- A movable support: it stands under a hinged cradle while an insert is pressed from above, then sinks so that the cradle can turn.
- Heights are from the top of the fixture's base plate.
- Raised, its top touches the cradle's flat underside at +176 mm. It sinks by 125 mm.
- It slides in two composite bushes of 50 mm bore, from -40 to 0 and from +10 to +50 mm.
- An air cylinder drives it through a coupling with an M16 x 1.5 stud, 32 mm long. When raised, the stud's shoulder is at -49 mm and carries an 8 mm lock nut.
- Its height must be adjustable by a few millimetres.
- Load: 980 N in use, 2,200 N at worst, plus a tenth of that sideways. 300 strokes a day, with oil about.
- 12 a year, one in each bench.

The post should reach through both bushes when it is up. From +176 down to -39 mm, 1 mm short of the lower bush's end, makes 215 mm, and 10 mm remain above the stud's shoulder for the lock nut.

Aluminium would wear in the bushes, so I take C45 bar. It is faced, drilled and tapped, induction hardened at the top where it meets the cradle, hard chromed against oil and wear, and ground centreless to 49.95 mm.

Strength doesn't govern: 2,200 N over the 46 mm top face, less its two holes, is 1.4 MPa. The diameter follows the bushes.

The lower end is tapped M16 x 1.5, 30 mm deep. The stud enters 22 mm. Screwed further on, the post can drop 2 mm before it meets the lock nut; screwed 5 mm out, it still has 17 mm of thread. Chamfers of 1 mm below and 2 mm above lead it into the bushes.

If the post were smooth and round all over, nothing would hold it while the lock nut is tightened against it. So its top face has two holes for a face spanner, 6 mm wide, 8 mm deep and 30 mm apart, drilled before hardening; flats or holes in its side would run through the bushes. The spanner goes in with the post sunk and the cradle turned upright.

The model, in FreeCAD:

```python
"""Anvil. Its lower end is z = 0, which lies at -39 mm when the post is raised."""

import FreeCAD as App
import Part
from FreeCAD import Vector

UP = Vector(0, 0, 1)
DOWN = -UP
FINE = {8: 1, 10: 1, 12: 1, 16: 1.5, 18: 1, 20: 1.5}
ANVIL_D = 50
ANVIL_L = 215
SPANNER_HOLE = (6, 8)  # diameter and depth, for a face spanner
SPANNER_PITCH = 30


def bore(point, normal, d, depth):
    """The tool for a blind hole at the point, in a face that looks along normal."""
    return Part.makeCylinder(d / 2, depth, point, -normal)


def tapped(point, normal, m, depth, pitch):
    """A blind tapped hole, drilled three pitches deeper than its thread."""
    thread = bore(point, normal, m, depth)
    return thread.fuse(bore(point, normal, m - pitch, depth + 3 * pitch))


r = ANVIL_D / 2 - 0.025
anvil = Part.makeCylinder(r, ANVIL_L)
anvil = anvil.makeChamfer(1, [e for e in anvil.Edges if e.BoundBox.ZMax < 0.1])
anvil = anvil.makeChamfer(2, [e for e in anvil.Edges if e.BoundBox.ZMin > ANVIL_L - 0.1])

anvil = anvil.cut(tapped(Vector(0, 0, 0), DOWN, 16, 30, FINE[16]))
for s in (-1, 1):
    # they hold the post while its lock nut is tightened
    anvil = anvil.cut(bore(Vector(s * SPANNER_PITCH / 2, 0, ANVIL_L), UP, *SPANNER_HOLE))

result = anvil.removeSplitter()
Part.show(result)
```
